All electrical parts of a wall-mounted switchboard are fitted to one panel on the bench, which then goes into the box. Design that panel.

Datum: its centre, x right, z up. Its face stands 13 mm in front of the box's back. Height inside is 997, but the panel goes in between brackets at top and bottom that leave 889; wiring needs everything beyond x ±185. M6 studs with 1.5 mm flanges, and 10 mm spacers on those, can stand on the back where you want them.

Threads needed, in mm:
- M4: x ±59 at z 161 and 273; x ±26 and ±92 at 347.5
- M5: x ±95 at −388, −198, −8; x ±43 at −358.2, −198, −37.8; x ±10 at 149 and 285; x ±59 at 389
- M6 studs: x −127 at 48 and 322

It carries about 10 kg and is an earth path. Under a 100 N screwdriver push it should bow less than 1.5 mm along its length. 400 a year.

The panel is a single 1.5 mm sheet, 320 x 860, laser cut and folded. Galvanised DX51D needs no paint, so parts screwed to it are earthed through bare zinc.

Flat sheet alone is too limp, so both long edges fold 10 mm toward the wall, stopping 3 mm short of it. That raises the section's stiffness to about 850 mm⁴.

The number of studs matters more. With four at the corners, 830 mm apart, 100 N gives FL³/48EI = 6.7 mm. A middle pair halves the span to 415 and the bow falls to 0.8 mm. The sheet between the edges still dishes locally until the equipment stiffens it.

The six stud holes are 8 mm for M6, so 1 mm of scatter each way is taken up. The M4 and M5 threads are pressed-in nuts, in 5.4 and 6.4 mm holes, because 1.5 mm sheet is too thin to tap.

The model, in CadQuery:

```python
"""Pan. Flanges toward the wall; the origin is the middle of its face.

Built lying down: x runs right, y up the panel (the brief's z), z toward the user.
MAIN_Z, COLUMN_Z, EARTH_Z and CABLE_BAR_Z count from the box's underside, MID below the origin.
"""

import cadquery as cq

SHEET = 1.5
CLINCH_HOLE = {4: 5.4, 5: 6.4}
HEIGHT = 1000
MID = HEIGHT / 2
PAN_WIDTH, PAN_HEIGHT, PAN_FLANGE = 320, 860, 10
PAN_HOLE = 8
PAN_MARGIN = 15
PAN_STUD_X, PAN_STUD_Z = PAN_WIDTH / 2 - PAN_MARGIN, PAN_HEIGHT / 2 - PAN_MARGIN
CABLE_BAR_Z = 914
CABLE_BAR_SCREW = 25
MAIN_X, MAIN_Z = 59, 717
MAIN_LENGTH = 165
MAIN_FIXINGS = 112
SHROUD_LENGTH = 42
SHROUD_FOOT = 12
SHROUD_FIXINGS = 66
SHROUD_END = MAIN_LENGTH / 2 + SHROUD_LENGTH
BRIDGE_SCREWS = (20, 136)
COLUMN_X, COLUMN_Z, BRANCHES, POLE = 66, 302, 10, 17.8
RISER_SCREW_X = 29
RISER_SCREW_PITCH = 190
SUPPORT_ZS = [COLUMN_Z + k * (BRANCHES - 1) * POLE for k in (-1, 0, 1)]
SUPPORT_SCREW_X = 43
EARTH_X = -127
EARTH_Z = 685
EARTH_FIXINGS = 274
SIDES = (-1, 1)
PAN_STUDS = [(i * PAN_STUD_X, MID + k * PAN_STUD_Z) for k in (-1, 0, 1) for i in SIDES]
EARTH_BAR_STUDS = [(EARTH_X, EARTH_Z + k * EARTH_FIXINGS / 2) for k in SIDES]
RISER_SCREWS = [(i * (COLUMN_X + RISER_SCREW_X), COLUMN_Z + k * RISER_SCREW_PITCH) for i in SIDES for k in (-1, 0, 1)]
SUPPORT_SCREWS = [(i * SUPPORT_SCREW_X, z) for z in SUPPORT_ZS for i in SIDES]
BRIDGE_FEET = [(i * BRIDGE_SCREWS[0] / 2, MAIN_Z + k * BRIDGE_SCREWS[1] / 2) for k in SIDES for i in SIDES]
MAIN_SCREWS = [(i * MAIN_X, MAIN_Z + k * MAIN_FIXINGS / 2) for i in SIDES for k in SIDES]
SHROUD_SCREWS = [(i * MAIN_X + k * SHROUD_FIXINGS / 2, MAIN_Z + SHROUD_END + SHROUD_FOOT / 2) for i in SIDES for k in SIDES]
CABLE_BAR_SCREWS = [(i * MAIN_X, CABLE_BAR_Z - CABLE_BAR_SCREW) for i in SIDES]
PAN_NUTS = RISER_SCREWS + SUPPORT_SCREWS + BRIDGE_FEET + CABLE_BAR_SCREWS

holes = [(PAN_HOLE, PAN_STUDS), (6, EARTH_BAR_STUDS),
         (CLINCH_HOLE[4], MAIN_SCREWS + SHROUD_SCREWS), (CLINCH_HOLE[5], PAN_NUTS)]

inside = (
    cq.Workplane("XY", origin=(0, 0, -PAN_FLANGE))
    .box(PAN_WIDTH - 2 * SHEET, PAN_HEIGHT, PAN_FLANGE - SHEET, centered=(True, True, False))
    .edges("|Y and >Z")
    .fillet(SHEET)
)
pan = (
    cq.Workplane("XY", origin=(0, 0, -PAN_FLANGE))
    .box(PAN_WIDTH, PAN_HEIGHT, PAN_FLANGE, centered=(True, True, False))
    .edges("|Y and >Z")
    .fillet(2 * SHEET)
    .cut(inside)
)
for d, places in holes:
    pan = (
        pan.faces(">Z")
        .workplane(origin=(0, 0, 0))
        .pushPoints([(x, z - MID) for x, z in places])
        .hole(d)
    )

result = pan
```
